A plastering blade is tipped by links that push on two arms behind it, and set upright when they pull. Each arm is welded to the back of the blade's stiffening channel.

From the blade's pivot axis, back and up:

- Channel: rear face 12 mm back, from 35 to 147 mm up, with rounded edges of 4 mm.
- Link pin: 10 mm in diameter, 222 mm back and 40 mm up. Between its head and clip are 13 mm, of which the link takes 6.
- The arm passes a slot in a sheet wall 110 mm back: 11 mm wide, from 4 mm below the axis to 96 mm above it. The blade tips by 15 degrees, pin end downward.
- The link pushes or pulls with 300 N, and the blade vibrates.
- Mortar splashes and hosing.

Six millimetres of plate fill the pin's grip beside the link, with 1 mm of play in all, and leave 2.5 mm on each side in the slot. The arm is welded to a stainless blade and gets splashed, so it is 304 as well.

Because the blade shakes, the root is spread over 104 mm of the channel, nearly from one web to the other. There the load goes into the webs instead of flexing the thin back. From the root the arm narrows quickly, then tapers to 22 mm at the pin, which keeps it inside the slot through the whole swing.

The highest stress is at the knee, 174 mm from the pin, where the arm is 41 mm high: 300 × 174 / 41² = 31 MPa, low enough for endless vibration. The knee and the tip are rounded to 10 mm. The profile is laser-cut and the pin hole reamed.

CAD program (build123d, mm):

```python
"""Trowel arm. Its root spans the stiffener's back from web to web."""

from build123d import *

SIDES = (-1, 1)
PLATE = 6
TROWEL_T = 2
ARM_TIP = (-222, 40)  # from the pivot
VIBRATOR_UP = 91
STIFFENER_H, STIFFENER_BACK = 112, -12  # the channel's height, and its rear face from the pivot
PIN_D = 10


def circles(plane, points, diameter):
    with BuildSketch(plane) as pattern:
        with Locations(*points):
            Circle(diameter / 2)
    return pattern.sketch


def outline(plane, points, radius=0):
    with BuildSketch(plane) as shape:
        Polygon(*points, align=None)
        if radius:
            fillet(shape.vertices(), radius)
    return shape.sketch


low, high = (VIBRATOR_UP + s * (STIFFENER_H / 2 - 2 * TROWEL_T) for s in SIDES)
y, z = ARM_TIP
with BuildPart() as arm:
    extrude(outline(Plane.YZ, [(STIFFENER_BACK, low), (STIFFENER_BACK, high), (STIFFENER_BACK - 8, high), (STIFFENER_BACK - 36, 78), (y - 11, z + 11), (y - 11, z - 11)]), PLATE / 2, both=True)
    fillet([e for e in arm.edges().filter_by(Axis.X) if e.center().Y < STIFFENER_BACK - 10], 10)
    extrude(circles(Plane.YZ, [ARM_TIP], PIN_D), PLATE, both=True, mode=Mode.SUBTRACT)

result = arm.part
```
